Four of these link up, two on each side, to form the long frame of a small toy car and to carry its shafts. Take the first shaft as datum: shafts of 3.8 mm turn at 0, 17 and 34 mm, and a 4 mm peg can sit 6 mm above each. At either end the rail can overlap a neighbour about a common plane, and one peg with a shank of 4.4 mm pins the two together. Shoulders on the shafts run 2.35 mm inside that plane. A wheel's load is about 0.3 N, but the car will be dropped and stepped on. The child must be able to use any rail in any place. Yearly need: 800,000.

Any rail must fit any place, so the two ends are half laps on opposite faces. Turned round, one rail always meets the next. At this volume injection moulding in ABS is the plain choice: it is tough, and a tool parted at the plane of the laps needs no slides.

The rail is 4.4 mm thick, as the peg's shank asks, and each lap takes half. The inner face then lies 2.2 mm from the plane, which leaves the shaft shoulders 0.15 mm. The height of 13.4 mm leaves 1.7 mm of wall above and below the pair of holes. Holes are 4.0 mm, so shafts turn with 0.2 mm of play and ribbed pegs grip in the same size.

Each lap has only 0.05 mm of end gap. If the joint is bent, the ends butt before they can prise the peg out. Three slots pass through the rail between two of the hole pairs.

The model, in build123d:

```python
"""Rail. Three hole pairs and three slots; the ends are half laps on opposite faces.
x = 0 is at the first shaft, y = 0 midway between the holes of a pair, 3 mm above the shafts, and z = 0 the plane of the laps."""

from build123d import *

HOLE = 4.0  # every peg hole
PAIR = 6.0  # between the two holes of a pair
PITCH = 17.0  # from pair to pair along the rails, and so from shaft to shaft
LEAD = 0.3  # lead-in chamfer
RAIL_H, RAIL_T, RAIL_END = 13.4, 4.4, 3.9
LAP_GAP = 0.05  # a lap butts before it can prise its peg out
LAP = RAIL_T / 2
VENT_X, VENT_L, VENT_H, VENT_PITCH = 24.2, 7.8, 2.8, 4.0


def turned(profile):
    """A body of revolution about Z from its (radius, z) corners."""
    with BuildPart() as body:
        with BuildSketch(Plane.XZ):
            Polygon(*profile, align=None)
        revolve(axis=Axis.Z)
    return body.part


def bore(d, z0, z1, lead0=LEAD, lead1=LEAD):
    """A hole from z0 up to z1, with a lead-in at either mouth."""
    r = d / 2
    low = [(r + lead0, z0), (r, z0 + lead0)] if lead0 else [(r, z0)]
    high = [(r, z1 - lead1), (r + lead1, z1)] if lead1 else [(r, z1)]
    return turned([(0, z0), *low, *high, (0, z1)])


length = 2 * PITCH - LAP_GAP
with BuildPart() as rail:
    for way in (1, -1):
        with BuildSketch():
            with Locations((PITCH - way * (RAIL_END + LAP_GAP / 2), 0)):
                RectangleRounded(length, RAIL_H, 0.6)
            with Locations((VENT_X, 0)), GridLocations(0, VENT_PITCH, 1, 3):
                RectangleRounded(VENT_L, VENT_H, 0.3, mode=Mode.SUBTRACT)
        extrude(amount=way * LAP)
    faces = rail.faces().sort_by(Axis.Z)
    fillet(faces[0].outer_wire().edges() + faces[-1].outer_wire().edges(), 0.4)
    for x, hole in ((0, bore(HOLE, 0, LAP, lead0=0)), (PITCH, bore(HOLE, -LAP, LAP)), (2 * PITCH, bore(HOLE, -LAP, 0, lead1=0))):
        with Locations((x, PAIR / 2), (x, -PAIR / 2)):
            add(hole, mode=Mode.SUBTRACT)

result = rail.part
```
